Under each rotor of a spray drone, one hose has to feed two spray nozzles. This part hangs from the arm and holds them.

Datum: the upright axis, and the mounting plate's underside; depths are downward, in mm.
- Mounting: two 3.5 mm tapping screws come through the plate from above, 12 either side of the axis, fore and aft.
- Nozzles: two holders with M12 × 1 threads, 8 long, pointing down. They sit 135 either side of the axis, at depth 171.5.
- Supply: a push-in fitting, M10 × 1, for an 8 mm hose, horizontal and square to the nozzle line, at depth about 55.
- Bleeding: a hand valve, M15 × 1, pointing down on the axis.
- Flow 2 L/min of pesticide or fertiliser at up to 4 bar.
- Rotor wash, 10 g landings, sun.
- 2,000 a year; one shape for all four arms.

Two nozzles 270 mm apart on one hanger suggest an inverted Y. At 2,000 a year I mould it in PA6-GF30, with bought fittings in threaded ports.

The difficulty is the bent waterway, which no straight core can leave. So the fork's channel, 11.6 mm wide, is moulded open to one side. A flat land about 3 mm wide runs all round it, on which a separate cover is vibration-welded. One flat seam is easier to keep tight than a stepped one.

The branches fall at 26° toward the spouts. Their ends stay whole rings, because each is tapped M14 × 1 for a plug. Through that port a 5 mm hole is drilled into the channel, under the land. At 1 L/min the water passes it at 0.85 m/s.

The top flares to 36 mm to give the two screws their bosses. Hollows from above and below keep the wall even.

The part in CadQuery (millimetres):

```python
"""Nozzle stem. z is the height over the ground: the mounting plate's underside is at 243.5, and a depth is 243.5 - z."""

import math
import cadquery as cq

SIDES = (1, -1)  # right, left
STEM_PLATE_Z = 243.5
STEM_D, STEM_BORE, STEM_FORK_Z, STEM_INLET_Z, STEM_INLET_L, STEM_INLET_D = 20, 13, 170, 188, 21, 16
STEM_FLARE_D, STEM_FLARE_Z, STEM_SCREW_R = 36, (226, 237), 12
BRANCH_D, BRANCH_SLOPE, BRANCH_L, PLUG_THREAD, PLUG_CORE = 19, math.radians(26), 165, 14, 161
SEAM_X, COVER_HALF, WELD_STROKE = 3, 9, 0.6  # the cover stands free by the welder's stroke at every step
CHANNEL_R = 5.8
CHANNEL_END = 125.3
WELD_BEAD_H = 0.8
BULKHEAD_X, BULKHEAD_Z, LINK_X, LINK_D, LINK_L = 0.5, 153, -2, 5, 30  # the stem's bore, and a hole that is drilled through each plug's port, pass under the land
INLET_FLAT, SINK_PAD, SINK_PAD_D = 5, (-7.7, 130, 106.5), 8  # they keep the wall even under the inlet and at the spouts
SPOUT_Y, SPOUT_D, SPOUT_Z, SPOUT_BORE = 135, 18, 72, 10.8
VALVE_Z, VALVE_THREAD, SPOUT_THREAD, INLET_THREAD, THREAD_L = 132, 15, 12, 10, 10  # all of pitch 1; on the low side the spouts' bores leave 5.6 of thread for the plugs, which bear 60 N at 4 bar


def peg(x, y, d, z0, z1, draft):
    """A drafted boss or core pin, d across at z0."""
    height = abs(z1 - z0)
    return cq.Solid.makeCone(d / 2, d / 2 - height * math.tan(math.radians(draft)), height, cq.Vector(x, y, z0), cq.Vector(0, 0, z1 - z0))


def turned(profile):
    return cq.Workplane("XZ").polyline(profile).close().revolve(360, (0, 0, 0), (0, 1, 0))


def blind_thread(d, depth, pitch=1):
    """Radius and depth round a blind tapped hole: the thread, three pitches of core hole, the drill's point."""
    core, floor = (d - pitch) / 2, depth + 3 * pitch
    return [(0, 0), (d / 2, 0), (d / 2, depth), (core, depth), (core, floor), (0, floor + 0.6 * core)]


BRANCHES = [cq.Plane((0, 0, STEM_FORK_Z), (1, 0, 0), (0, side * math.cos(BRANCH_SLOPE), -math.sin(BRANCH_SLOPE))) for side in SIDES]
SPOUT_TOP = STEM_FORK_Z - SPOUT_Y * math.tan(BRANCH_SLOPE)


def fork_band(half, x=0):
    """A strip along both branches, in the plane of the seam. It ends as far beyond the channel as it is wider."""
    end = CHANNEL_END + half - CHANNEL_R
    rise, drop = half / math.cos(BRANCH_SLOPE), end * math.tan(BRANCH_SLOPE)
    shoulder = (half * math.sin(BRANCH_SLOPE), half * math.cos(BRANCH_SLOPE))
    return (
        cq.Workplane("YZ", origin=(x, 0, STEM_FORK_Z))
        .moveTo(-shoulder[0], shoulder[1])
        .threePointArc((0, half), shoulder)
        .lineTo(end, rise - drop)
        .lineTo(end, -rise - drop)
        .lineTo(0, -rise)
        .lineTo(-end, -rise - drop)
        .lineTo(-end, rise - drop)
        .close()
    )


def fork_bore(open_to):
    """The round way through both branches; the stem has it open toward the cover."""
    ways = cq.Workplane()
    for branch in BRANCHES:
        ways.add(cq.Workplane(branch).circle(CHANNEL_R).extrude(BRANCH_L))
    low, high = [CHANNEL_END - 0.05 + 0.02 * (x - open_to) for x in (-10, 10)]
    ends = (
        cq.Workplane("XY", origin=(0, 0, STEM_FORK_Z))
        .polyline([(-10, -low), (10, -high), (10, high), (-10, low)])
        .close()
        .extrude(BRANCH_L, both=True)
    )
    return (
        cq.Workplane("XY", origin=(0, 0, STEM_FORK_Z))
        .sphere(CHANNEL_R)
        .union(ways)
        .union(fork_band(CHANNEL_R).extrude(open_to))
        .intersect(ends)
    )


def stem_cores():
    """The hollows of a stem: from above, from below, the fork's channel, and the inlet."""
    top = turned([
        (0, STEM_INLET_Z + 7.3),
        (STEM_BORE / 2, STEM_INLET_Z + 7.5),
        (STEM_BORE / 2 + 0.5, STEM_FLARE_Z[0] + 1),
        (STEM_FLARE_D / 2 - 3.2, STEM_FLARE_Z[1] + 1),
        (STEM_FLARE_D / 2 - 3, STEM_PLATE_Z),
        (0, STEM_PLATE_Z),
    ])
    for end in SIDES:
        top = top.cut(peg(end * STEM_SCREW_R, 0, 7.6, STEM_FLARE_Z[0], STEM_PLATE_Z, 1))
        top = top.union(peg(end * STEM_SCREW_R, 0, 2.9, STEM_PLATE_Z, STEM_PLATE_Z - 8.5, 0.6))

    bulkhead = (
        cq.Workplane("XY")
        .box(STEM_D, STEM_D, 50, centered=(False, True, False))
        .rotate((0, 0, 0), (0, 1, 0), -1)
        .translate((BULKHEAD_X, 0, BULKHEAD_Z))
    )
    middle = cq.Workplane(obj=peg(0, 0, STEM_BORE + 0.7, VALVE_Z, STEM_INLET_Z + 4.6, 0.6)).cut(bulkhead)

    cores = cq.Workplane().add(top).add(middle)
    for branch, side in zip(BRANCHES, SIDES):
        roof = (
            cq.Workplane(cq.Plane(branch.origin, (1, 0, 0), branch.yDir * -side))
            .workplane(offset=5.3)
            .rect(4 * BRANCH_L, 4 * BRANCH_L)
            .extrude(50)
        )
        cores.add(cq.Workplane(obj=peg(0, side * SPOUT_Y, SPOUT_BORE, SPOUT_Z, SPOUT_TOP + 10, 0.6)).cut(roof))

    inlet = cq.Solid.makeCone(4.1, 4.35, STEM_INLET_L - LINK_X, cq.Vector(LINK_X, 0, STEM_INLET_Z), cq.Vector(1, 0, 0))
    return cores.add(fork_bore(SEAM_X + WELD_BEAD_H)).add(inlet)


def plug_pins():
    """They core the ends of the branches, which are whole rings for the plugs' threads, from the sides."""
    pins = cq.Workplane()
    for branch, side in zip(BRANCHES, SIDES):
        plane = cq.Plane(branch.toWorldCoords((0, 0, PLUG_CORE)), (1, 0, 0), (0, side, 0))
        pins.add(
            cq.Workplane(plane)
            .workplane(offset=-9)
            .ellipse(5.6, 4.2)
            .workplane(offset=16)
            .ellipse(5.8, 4.4)
            .loft()
        )
    return pins


def stem_body():
    branches = cq.Workplane()
    for branch in BRANCHES:
        branches.add(cq.Workplane(branch).circle(BRANCH_D / 2).extrude(BRANCH_L))
    spouts = (
        cq.Workplane("XY", origin=(0, 0, SPOUT_Z))
        .pushPoints([(0, side * SPOUT_Y) for side in SIDES])
        .circle(SPOUT_D / 2)
        .extrude(SPOUT_TOP - SPOUT_Z)
    )
    return (
        turned([
            (0, VALVE_Z),
            (STEM_D / 2, VALVE_Z),
            (STEM_D / 2, STEM_FLARE_Z[0]),
            (STEM_FLARE_D / 2, STEM_FLARE_Z[1]),
            (STEM_FLARE_D / 2, STEM_PLATE_Z),
            (0, STEM_PLATE_Z),
        ])
        .union(branches)
        .union(spouts)
    )


def stem_blank():
    grow = 2 * STEM_D * math.tan(math.radians(2))
    flat = (
        cq.Workplane("YZ", origin=(INLET_FLAT, 0, STEM_INLET_Z - 7))
        .rect(STEM_D + 2, 14)
        .workplane(offset=STEM_D)
        .rect(STEM_D + 2 + grow, 14 + grow)
        .loft(ruled=True)
    )
    sinks = cq.Workplane()
    for side in SIDES:
        at = cq.Vector(SINK_PAD[0], side * SINK_PAD[1], SINK_PAD[2])
        sinks.add(cq.Solid.makeCone(SINK_PAD_D / 2, SINK_PAD_D / 2 + 1, 3, at, cq.Vector(-1, 0, 0)))
    inlet = cq.Solid.makeCone(STEM_INLET_D / 2 + 0.3, STEM_INLET_D / 2, STEM_INLET_L, cq.Vector(0, 0, STEM_INLET_Z), cq.Vector(1, 0, 0))

    half = COVER_HALF + WELD_STROKE
    seat = cq.Solid.makeLoft(
        [
            fork_band(half, SEAM_X).val(),
            fork_band(half + STEM_INLET_L * math.tan(math.radians(1)), SEAM_X + STEM_INLET_L).val(),
        ],
        True,
    )
    return stem_body().cut(flat).cut(sinks).union(inlet).cut(seat).cut(stem_cores().add(plug_pins()))


# each hole's place, with z into the material, and its profile
STEM_HOLES = [
    (cq.Plane((0, y, z), (1, 0, 0), (0, 0, 1)), blind_thread(d, THREAD_L))
    for d, y, z in ((VALVE_THREAD, 0, VALVE_Z), *[(SPOUT_THREAD, side * SPOUT_Y, SPOUT_Z) for side in SIDES])
]
STEM_HOLES.append((cq.Plane((STEM_INLET_L, 0, STEM_INLET_Z), (0, 1, 0), (-1, 0, 0)), blind_thread(INLET_THREAD, THREAD_L)))
for branch in BRANCHES:
    port = cq.Plane(branch.toWorldCoords((0, 0, BRANCH_L)), (1, 0, 0), branch.zDir * -1)
    link = cq.Plane(branch.toWorldCoords((LINK_X, 0, BRANCH_L)), (1, 0, 0), branch.zDir * -1)
    STEM_HOLES.append((port, blind_thread(PLUG_THREAD, THREAD_L)))
    STEM_HOLES.append((link, [(0, 0), (LINK_D / 2, 0), (LINK_D / 2, LINK_L), (0, LINK_L)]))

cutters = cq.Workplane()
for plane, profile in STEM_HOLES:
    cutters.add(turned(profile).val().moved(cq.Location(plane)))

result = stem_blank().cut(cutters)
```
